- Closes the outer end of a double wire basket that holds two honey frames side by side; the frames slide down along it.
- Datum: the baskets' floor and the middle plane between the two pockets.
- It lies inside five rod frames, 8 mm thick, centred 9, 119, 229, 339 and 449 mm up. Inside, these are 112 mm wide with 8 mm corner radii, and they hold it.
- The first grid wire on each side begins 24.5 mm from the frames' end.
- A zigzag sheet on the middle plane, 10 mm across its crests, butts against the plate. Honey runs along its troughs on both sides and must get out through the plate.
- Two hairpins of 3 mm wire lie along the pockets' floors. Their four ends are welded to the plate's inside, 24 and 37 mm to each side of the middle plane and centred 1.5 mm up.
- Load: the rub of frames going in and out, and through the floor wires at most the weight of two full frames, 30 N each; the basket's rods carry the rest.
- Honey, warm water, wooden edges that must not catch.
- 1,800 a year.

With the rods taking most of the load, 1 mm stainless sheet will do: even a whole frame on one floor wire's end, 30 N on 3 x 1 mm of sheet, makes only 10 MPa. I make it a shallow channel, 112 mm wide outside and 452 mm high, so that it nests in the rod frames. Its bends have an 8 mm outside radius, which is the frames' own corner. The 22 mm lips guide the frame's edge round the corner and stop 2.5 mm short of the first grid wire.

Honey leaves through four upright slots, 86 x 14 mm, one between each pair of rods. A 14 mm slot reaches 2 mm past the zigzag's crests on each side, so both sides of the sheet drain. Between slots 24 mm of plate remains, enough to weld to an 8 mm rod and to the zigzag's edge.

Laser and press brake make it: one blank with its slots, deburred all round and rounded along its top edge while it is flat, then two bends. It is pickled after welding.

Left as the laser cuts it, the top edge would be a square 1 mm step at the basket's mouth, where wood can catch and fingers can be cut. So I round it to a 0.4 mm radius on both sides, which leaves 0.2 mm of flat between them.

The part in OpenSCAD (millimetres):

```openscad
/*
Slide plate.

The origin lies on the plate's outer face, in the middle plane and at half height,
226 mm above the baskets' floor; x points out of the basket.
FRAME_ZS and DRAIN_ZS count from 3 mm below that floor, the underside of the grid wires
that form it.
*/

$fn = 96;

POCKET_H = 452;
POCKET_W = 45;
SHEET_T = 1;
WIRE_D = 3;
FRAME_D = 8;
FRAME_BEND = 12;
FRAMES = 5;
FRAME_PITCH = 110;
SLIDE_LIP = 22;
ZIGZAG = 4.5;
DRAIN_SLOT = [86, 14];
TOP_EDGE_R = 0.4;  // on both sides of the sheet, at the basket's mouth; all other edges are deburred
FRAME_ZS = [for (i = [FRAMES - 1 : -1 : 0]) POCKET_H - i * FRAME_PITCH];
DRAIN_ZS = [for (i = [0 : FRAMES - 2]) FRAME_ZS[i] + FRAME_PITCH / 2];
INNER_Y = ZIGZAG + (SHEET_T + WIRE_D) / 2;
WIRE_Y = INNER_Y + POCKET_W + WIRE_D;
FRAME_Y = WIRE_Y + (WIRE_D + FRAME_D) / 2;

width = 2 * FRAME_Y - FRAME_D;
bend = FRAME_BEND - FRAME_D / 2;

eps = 0.01;
EDGE_STEPS = 8;  // facets across the top edge fillet

// Inset and height of the top edge fillet at each step, from the wall to the top face.
function edge_inset(i) = TOP_EDGE_R * (1 - cos(90 * i / EDGE_STEPS));
function edge_z(i) = POCKET_H / 2 - TOP_EDGE_R * (1 - sin(90 * i / EDGE_STEPS));

// Section from the lip edge towards +x, with its two far corners rounded.
// It can reach past the lip edge by over.
module rounded_section(depth, width, radius, over = 0) {
    translate([-SLIDE_LIP, 0])
        hull() {
            translate([-over, -width / 2])
                square([over + depth / 2, width]);
            for (side = [-1, 1])
                translate([depth - radius, side * (width / 2 - radius)])
                    circle(r = radius);
        }
}

module outer_section() {
    rounded_section(SLIDE_LIP, width, bend);
}

module inner_section() {
    rounded_section(SLIDE_LIP - SHEET_T, width - 2 * SHEET_T, bend - SHEET_T, over = 1);
}

// Outer block, its top edges rounded inwards.
module outer_block() {
    hull() {
        translate([0, 0, -POCKET_H / 2])
            linear_extrude(POCKET_H - TOP_EDGE_R)
                outer_section();
        for (i = [1 : EDGE_STEPS])
            translate([0, 0, edge_z(i) - eps])
                linear_extrude(eps)
                    offset(delta = -edge_inset(i))
                        outer_section();
    }
}

// Space inside the channel, flared at the top to round the sheet's inner edge.
module inner_block() {
    translate([0, 0, -POCKET_H / 2 - eps])
        linear_extrude(POCKET_H + 2 * eps)
            inner_section();
    for (i = [0 : EDGE_STEPS - 1])
        hull()
            for (k = [i, i + 1])
                translate([0, 0, edge_z(k)])
                    linear_extrude(eps)
                        offset(delta = edge_inset(k))
                            inner_section();
}

module drains() {
    for (z = DRAIN_ZS)
        translate([-SHEET_T - eps, 0, z - WIRE_D - POCKET_H / 2])
            hull()
                for (side = [-1, 1])
                    translate([0, 0, side * (DRAIN_SLOT[0] - DRAIN_SLOT[1]) / 2])
                        rotate([0, 90, 0])
                            cylinder(d = DRAIN_SLOT[1], h = SHEET_T + 2 * eps);
}

difference() {
    outer_block();
    inner_block();
    drains();
}
```
